This wheel drives one rubber track of a pool robot and passes power on to its brush, under water and in grit. Take the axle and the track's inner edge as datum, counting outward. The track's inside has a radius of 78 mm, with cogs 4 mm high, 3.2 mm thick at the root and 2 mm at the tip, from 0 to 29 mm; their pitch is 7 mm at the middle of the track's wall, on a radius of 80.25 mm. The wheel turns at 22 rpm on a fixed plastic bushing, which tapers outward from 34 to 33.4 mm, between shoulders at 0.5 and 28.3 mm. A 12-tooth pinion, 48 mm from the axle, drives it with up to 5 N m at the wheel; an 18-tooth brush gear lies 42 mm from the axle. Both are module 2, shifted by +0.3, and lie from 5.5 to 19.5 mm; the pinion's screw head reaches 23.1 mm. The chassis's wall, at -2 mm, keeps the cogs from slipping inward; a seal's boss, 23.4 mm across round the pinion's shaft, ends at 3 mm. A snap-on cap seats at 32 mm, with an inner bead of 71.8 mm radius from 32.9 to 33.5 mm. Yearly need: 40,000.

Pinion and brush gear both lie inside the track's circle, so one internal ring of 60 teeth serves them: 5 to 1 from the motor and 3.3 to 1 up to the brush. At 5 N m the pitch radius of 60 mm carries 83 N.

Acetal suits teeth and bearing alike: it slides well, hardly swells in water and needs no grease. Its weak spot is chlorine, which slowly attacks its surface, so the robot should be rinsed and kept out of the pool between runs. It is injection moulded, with ring, rim and hub in one.

The web stands at 25 to 28 mm, clear of the pinion's screw head by 1.9 mm. That leaves everything behind it open to the core, including the 72 grooves for the cogs. A flange 2.5 mm thick at the outer edge keeps the track on. The hub is 27.2 mm long, with 0.5 mm of play on the bushing's diameter and 0.6 mm along it.

Four windows in the web let water through. Four barbs on a spigot hold the cap with 0.5 mm of overlap, and a notch in the flange takes a blade to prise it off. The barbs' flat undersides stand out by 0.7 mm above the flange and would lock a mould that opens only along the axle, so two slides, which part along the notch, form the spigot's outside.

The model, in CadQuery:

```python
"""Drive wheel."""

from math import acos, cos, degrees, pi, radians, sin, tan
import cadquery as cq

DRAFT = 0.6
TRACK_Y = 159.0
TRACK_IN = 78.0
COG_H = 4.0
WHEEL_R = TRACK_IN
GROOVES = 72
WHEEL_WEB, WHEEL_W, WHEEL_RIM, WHEEL_FLANGE = (25.0, 28.0), 32.0, 70.0, 2.5
BUSH_D = 34.0
BUSH_FLANGE = 2.5
MODULE = 2.0
SHIFT = 0.3
RING_TEETH = 60
BODY_Y = 157.0


def slope(angle):
    return tan(radians(angle))


def polar(r, angle):
    return r * cos(radians(angle)), r * sin(radians(angle))


def turned(points):
    """An (r, z) outline revolved about z."""
    return cq.Workplane("XZ").polyline(points).close().revolve(360, (0, 0, 0), (0, 1, 0))


def around(shape, count, start=0):
    """Copies of a shape, evenly turned about z."""
    return cq.Workplane("XY").polarArray(0, start, 360, count).eachpoint(lambda loc: shape.moved(loc))


def gear_outline(teeth, root, tip, z, thinner=0.0):
    """Involute teeth of 20 degrees with the pair's profile shift; one tooth lies on +x."""
    pitch = MODULE * teeth / 2
    base = pitch * cos(radians(20))

    def involute(a):
        return tan(a) - a

    def half(r):
        thickness = MODULE * (pi / 2 + 2 * SHIFT * slope(20)) - thinner
        return degrees(thickness / 2 / pitch + involute(radians(20)) - involute(acos(min(base / r, 1))))

    def at(r, side, k):
        return cq.Vector(*polar(r, 360 * k / teeth + side * half(r)), z)

    edges, middle = [], (max(root, base) + tip) / 2 - 0.3
    for k in range(teeth):
        edges += [
            cq.Edge.makeThreePointArc(at(root, -1, k), at(middle, -1, k), at(tip, -1, k)),
            cq.Edge.makeLine(at(tip, -1, k), at(tip, 1, k)),
            cq.Edge.makeThreePointArc(at(tip, 1, k), at(middle, 1, k), at(root, 1, k)),
            cq.Edge.makeLine(at(root, 1, k), at(root, -1, k + 1)),
        ]
    return cq.Wire.assembleEdges(edges)


RING_TIP, RING_ROOT, RING_OUT, RING_Z = 58.8, MODULE * (RING_TEETH / 2 + 1.25 + SHIFT), 65.6, 4.0
BARB_W = 12.0
HUB_Z = BODY_Y + BUSH_FLANGE + 0.3 - TRACK_Y


def wheel_windows():
    def window(grow):
        return cq.Sketch().rect(28 + grow, 36 + grow).vertices().fillet(12)

    z0, z1 = WHEEL_WEB[0] - 0.5, WHEEL_WEB[1] + 0.5
    opening = (
        cq.Workplane("XY", origin=(41, 0, z0))
        .placeSketch(window(0), window(0.2).moved(cq.Location((0, 0, z1 - z0))))
        .loft(ruled=True)
    )
    return around(opening.val(), 4, 45)


def wheel():
    """z = 0 is the track's inner edge. The rim is grooved for the track's cogs up to a flange that keeps them on, and ends in a spigot with four barbs for the cap."""
    web0, web1 = WHEEL_WEB
    lean = slope(DRAFT)
    root = WHEEL_R - COG_H - 0.4
    bore = BUSH_D / 2 + 0.25
    flange = WHEEL_W - WHEEL_FLANGE

    body = turned([
        (WHEEL_RIM, 0), (root - 0.8, 0), (root - 0.32, 1), (root, flange),
        (WHEEL_R, flange), (WHEEL_R, WHEEL_W), (71.65, WHEEL_W),
        (71.55, WHEEL_W + 5), (WHEEL_RIM, WHEEL_W + 5), (WHEEL_RIM - 0.3, web1),
        (bore - 27 * lean, web1), (bore, HUB_Z + 0.5), (bore + 0.5, HUB_Z),
        (bore + 2.7, HUB_Z), (bore + 3, web0), (WHEEL_RIM - web0 * lean, web0),
    ])

    def flank(z, less, low):
        tip = WHEEL_R - 0.05 - low
        return cq.Wire.makePolygon(
            [cq.Vector(root - 0.6, -2.0 + less, z), cq.Vector(tip, -1.45 + less, z),
             cq.Vector(tip, 1.45 - less, z), cq.Vector(root - 0.6, 2.0 - less, z)],
            close=True,
        )

    tooth = cq.Solid.makeLoft(
        [flank(0.5, 0.8, 1.3), flank(2.5, 27 * lean, 27 * lean), flank(flange + 0.1, 0, 0)], True
    )
    body = body.union(around(tooth, GROOVES, 180 / GROOVES))

    rib_end = WHEEL_RIM + 0.5
    ribs = (
        cq.Workplane("XY", origin=((24 + rib_end) / 2, 0, web1 - 0.1))
        .pushPoints([(0, -5), (0, 5)])
        .rect(rib_end - 24, 2)
        .extrude(5.1, taper=1)
    )
    body = body.union(around(ribs.val(), 4))

    barb = turned([
        (71, WHEEL_W + 1.9), (72.3, WHEEL_W + 1.9), (72.3, WHEEL_W + 2.6),
        (71.5, WHEEL_W + 4.8), (71, WHEEL_W + 4.8),
    ]).intersect(
        cq.Workplane("XY", origin=(60, 0, 0)).box(20, BARB_W, 50, centered=(False, True, False))
    )
    body = body.union(around(barb.val(), 4))

    gaps = cq.Solid.makeLoft(
        [gear_outline(RING_TEETH, RING_TIP + 0.25, RING_ROOT + 0.25, RING_Z, -0.62),
         gear_outline(RING_TEETH, RING_TIP, RING_ROOT, web0, -0.1)],
        True,
    )
    ring_r, ring_h = RING_OUT + 0.25, web0 - RING_Z
    blank = cq.Solid.makeCone(ring_r - ring_h * lean, ring_r, ring_h, cq.Vector(0, 0, RING_Z))
    body = body.union(cq.Workplane(obj=blank).cut(cq.Workplane(obj=gaps)))

    # the flange's notch takes a blade to prise the cap off
    notch = cq.Workplane("XY", origin=(-WHEEL_R - 1, 0, flange - 1)).box(
        WHEEL_R + 1 - root - 0.1, 2.9, WHEEL_W + 1 - (flange - 1), centered=(False, True, False)
    )
    return body.cut(wheel_windows()).cut(notch)


result = wheel()
```
